A welding transformer runs on 500 V square wave at 1 kHz with 48 primary turns. Its magnetic core is two closed loops side by side, each split level into two equal halves so that it can be closed round a finished, resin-cast winding; this part is one half. Measured from the winding's vertical axis and the joint plane, the eye for the two adjacent legs is 61 x 81 mm, the winding's sides are 86 mm out, and it reaches 64.45 mm below the joint and 63.45 mm above. Flat steel plates clamp the core from above and below, drawn together by M10 screws whose nearest flanks stand 125 mm from the axis. The core has no water cooling of its own. At four per machine, 120 halves are made a year.

At 1 kHz the core's own losses decide its material and section, because no water reaches it. Grain-oriented strip 0.23 mm thick keeps eddy currents small, and winding it into a loop keeps the grain along the flux. The bonded loop is cut in two, and the cut faces are ground so that the joint adds little air gap.

- Each leg is 30 x 80 mm. Two together fill the eye with 0.5 mm to spare all round and give 0.0048 m²: 500 / (4 x 1,000 x 48 x 0.0048) = 0.54 T, far below saturation.
- The window is 58 mm wide, which leaves 2 mm beside the winding. It is 64.45 mm deep in each half, so 1 mm stays free above the resin and the ground faces can meet.
- Corner radii of 2 and 32 mm keep the strip pack 30 mm thick round the bend.
- The outer leg ends 7 mm short of the screws.

The model, in OpenSCAD:

```openscad
// Core half, drawn as the upper one: z = 0 is the joint plane, and x = 0 is
// the middle of the window, 59 mm from the winding's vertical axis.

$fn = 96;

eps = 0.01;

T19 = 19.05;
T25 = 25.4;
CORE_BUILD = 30;
CORE_STRIP = 80;
CORE_WINDOW_W = 58;
DIODE_T = 8;
COIL_GAP = T25 / 2 + DIODE_T;
SPACER_T = 2;
PANCAKE_T = COIL_GAP - SPACER_T;
WINDING_H = 2 * (COIL_GAP + T19 + SPACER_T + PANCAKE_T);
RESIN_SKIN = 4;
CORE_WINDOW_H = WINDING_H + 2 * RESIN_SKIN;
CORE_H = CORE_WINDOW_H + 2 * CORE_BUILD;

// A centred rectangle with rounded corners.
module centred(size, radius) {
    offset(r = radius)
        square([size[0] - 2 * radius, size[1] - 2 * radius], center = true);
}

module core_profile() {
    difference() {
        centred([CORE_WINDOW_W + 2 * CORE_BUILD, CORE_H], CORE_BUILD + 2);
        centred([CORE_WINDOW_W, CORE_WINDOW_H], 2);
    }
}

rotate([90, 0, 0])
    linear_extrude(height = CORE_STRIP, center = true)
        intersection() {
            core_profile();
            // upper half only
            translate([-CORE_WINDOW_W / 2 - CORE_BUILD - eps, 0])
                square([CORE_WINDOW_W + 2 * CORE_BUILD + 2 * eps, CORE_H / 2 + eps]);
        }
```
